Line and neutral each leave a 16 A mains plug through one of these, so 400,000 are needed a year. The outlet's spring contacts expect a bar of 6 x 2 mm that stands 15.5 mm out of the plug's plastic floor and slides in without scraping them. The floor is 3.5 mm thick, with a slot of 5.96 x 1.96 mm whose ends follow a 5.96 mm circle; the part is pressed in from behind. Unplugging may pull it forward with up to 60 N if one contact sticks. At the back it must join a stranded copper conductor of 1.5 mm², 1.5 mm across, on the same axis, whose insulation starts 15 mm behind the floor. Soft PVC is then moulded round everything behind the floor. Pins may reach 70 °C.

At 400,000 a year I don't want to mill brass away, so the blade is cold headed from 3.9 mm C260 wire. The wire's 11.9 mm² flattens into the blade's 11.8 mm², and the round edges come from the same forming. Nickel plating follows.

The tip narrows to 4 mm and thins to 1.4 mm over 2.5 mm, which opens the outlet's contacts gently. Behind the floor the metal is upset to a shoulder 8 mm wide and 2.5 mm long. Its two ledges offer about 4 mm², so 60 N presses on the plastic with 15 MPa; the PVC behind the shoulder takes the push.

The tail is 3.4 mm round and ends in a seamless barrel, 5 mm long, headed with a 1.9 mm bore so that the 1.5 mm strands slip in. Crimping shuts it to a hexagon 2.95 mm across flats with the strands squeezed to a 1.3 mm core, 1.33 mm² or about nine tenths of their section. It ends 13.5 mm behind the floor, clear of the insulation.

CAD program (CadQuery, mm):

```python
"""Blade, drawn with its barrel crimped. x runs from the tip towards the cable; the plug's floor lies from x = 20 to 23.5"""

import math
import cadquery as cq

NOSE_L = 20
BLADE_W = 6
BLADE_T = 2
BLADE_L = 15.5
TIP_L, TIP_CUT, TIP_BEVEL = 2.5, 1, 0.3
FLOOR_END = 23.5
SHOULDER_W, SHOULDER_END, BARREL_D, CRIMP_AF = 8, 26, 3.4, 2.95
CRIMP_FROM, CRIMP_TO = 32, 37
CRIMP_D = 1.3  # the strands squeezed to nine tenths of their section


def blade_profile(lead):
    """Radius and place along a blade up to its crimp. The shoulder takes the pull on the plug's floor, and the push on the PVC behind it"""
    tip = NOSE_L - BLADE_L - lead
    return [(0, tip), (BLADE_W / 2 - TIP_CUT, tip), (BLADE_W / 2, tip + TIP_L), (BLADE_W / 2, FLOOR_END), (SHOULDER_W / 2, FLOOR_END), (SHOULDER_W / 2, SHOULDER_END),
            (BARREL_D / 2, SHOULDER_END), (BARREL_D / 2, CRIMP_FROM), (0, CRIMP_FROM)]


def make_blade(lead=0):
    tip, face = NOSE_L - BLADE_L - lead, BLADE_T / 2
    blade = (
        cq.Workplane("XY")
        .polyline([(x, r) for r, x in blade_profile(lead)])
        .close()
        .revolve(360, (0, 0, 0), (1, 0, 0))
    )
    # the two flats with their lead-in
    flat = (
        cq.Workplane("XZ")
        .polyline([(tip, face - TIP_BEVEL), (tip + TIP_L, face), (SHOULDER_END, face), (SHOULDER_END, SHOULDER_W), (tip, SHOULDER_W)])
        .close()
        .extrude(SHOULDER_W, both=True)
    )
    blade = blade.cut(flat).cut(flat.mirror("XY"))
    # the seamless barrel, crimped to a hexagon round the strands
    crimp = (
        cq.Workplane("YZ", origin=(CRIMP_FROM, 0, 0))
        .polygon(6, CRIMP_AF / math.cos(math.pi / 6))
        .circle(CRIMP_D / 2)
        .extrude(CRIMP_TO - CRIMP_FROM)
    )
    return blade.union(crimp)


result = make_blade()
```
